- Upright wall across a portable machine, between a cooling fan and a bay where a flat scale is stowed. It also ties the top deck to the base.
- Datum: base floor, machine centre line, the wall's front face.
- Base: clear width 195 mm between its flanges. M4 screws come up from below at ±78, 11 mm behind the face.
- Deck: two posts at ±65, 11 mm in front of the face, undersides 258.5 mm above the floor, for 4.2 mm screws from below.
- Fan: 138 mm across, axis 71.5 mm up, in front. Shroud in front and wire guard behind share four 4.2 mm screws on a 124.5 mm square. The guard's outer wire is 136 mm across.
- The scale stands 9 mm behind the face on rests that begin 19 mm behind it. Fingers must reach its top edge, 270 mm above the floor, at the middle.
- Carrying may pull up with 66 N at each post.
- 2,000 a year.

This is a flat wall with two fixings in different directions, so a laser-cut, bent and powder-coated sheet does it without tooling. I use 1.2 mm DC01 steel, 190 mm wide, which leaves 2.5 mm at each side.

The foot turns rearward and stops short of the scale's rests. It carries clinch nuts, because the screws come from below and nobody can hold a nut there. The top flange turns forward over the fan side, which keeps the scale's way up clear.

The air hole is 132 mm, just inside the guard's outer wire, so no gap is left round the guard. The four screws go through plain 4.5 mm holes.

A notch 30 mm wide and 20 deep in the top edge lets fingers get hold of the scale.

Lifting pulls the flange up at 11.6 mm from the wall. Two screws at 66 N, each spread over 30 mm of bend, give about 106 MPa, under the steel's yield.

The model, in CadQuery:

```python
"""Bulkhead, in the machine's coordinates: x runs rearward, with the wall's front face at 328, and z runs up, with the base floor at 29.5."""

import cadquery as cq


def both(*points):
    """The points, and their mirror images in the second coordinate."""
    return [(p[0], side * p[1], *p[2:]) for p in points for side in (-1, 1)]


def corners(x, y):
    return both((-x, y), (x, y))


FLANGE_Y = 99
BASE_Z, BASE_T, SHEET_T = 28, 1.5, 1.2
FLOOR = BASE_Z + BASE_T
BULKHEAD_X = 328
BULKHEAD_FEET = both((339, 78))
CLEAR, CLINCH_4 = 4.5, 5.4  # holes for M4 and 4.2 mm screws, and for M4 clinch nuts
DECK_Z = 327
DECK_H = 39
DECK_UNDER = DECK_Z - DECK_H
STRAP_W = 30
DECK_POSTS = both((317, 65))
AXIS_Z = 101
FAN_HOLE = 66
SHROUD_BOLTS = corners(62.25, 62.25)

x, z0, z1 = BULKHEAD_X + SHEET_T / 2, FLOOR + SHEET_T / 2, DECK_UNDER - SHEET_T / 2
r_in, r_out = SHEET_T, 2 * SHEET_T  # inside and outside of the bends

bulkhead = (
    cq.Workplane("XZ")
    .moveTo(x + 18, FLOOR)
    .lineTo(BULKHEAD_X + r_out, FLOOR)
    .tangentArcPoint((-r_out, r_out))
    .lineTo(BULKHEAD_X, DECK_UNDER - SHEET_T - r_in)
    .tangentArcPoint((-r_in, r_in))
    .lineTo(x - 19, DECK_UNDER - SHEET_T)
    .lineTo(x - 19, DECK_UNDER)
    .lineTo(BULKHEAD_X + SHEET_T - r_out, DECK_UNDER)
    .tangentArcPoint((r_out, -r_out))
    .lineTo(BULKHEAD_X + SHEET_T, FLOOR + SHEET_T + r_in)
    .tangentArcPoint((r_in, -r_in))
    .lineTo(x + 18, FLOOR + SHEET_T)
    .close()
    .extrude(FLANGE_Y - 4, both=True)
)

fan_holes = (
    cq.Workplane("YZ", origin=(BULKHEAD_X - 1, 0, AXIS_Z))
    .circle(FAN_HOLE)  # inside the guard's outer ring
    .pushPoints(SHROUD_BOLTS)
    .circle(CLEAR / 2)
    .extrude(SHEET_T + 1)
)
bulkhead = bulkhead.cut(fan_holes)

for z, spots, d in ((z0, BULKHEAD_FEET, CLINCH_4), (z1, DECK_POSTS, CLEAR)):
    holes = (
        cq.Workplane("XY", origin=(0, 0, z))
        .pushPoints(spots)
        .circle(d / 2)
        .extrude(SHEET_T, both=True)
    )
    bulkhead = bulkhead.cut(holes)

# room for the fingers that lift the scale
notch = (
    cq.Workplane("YZ", origin=(x, 0, DECK_UNDER))
    .rect(STRAP_W, 40)
    .extrude(20, both=True)
    .edges("|X")
    .fillet(8)
)
bulkhead = bulkhead.cut(notch)

result = bulkhead
```
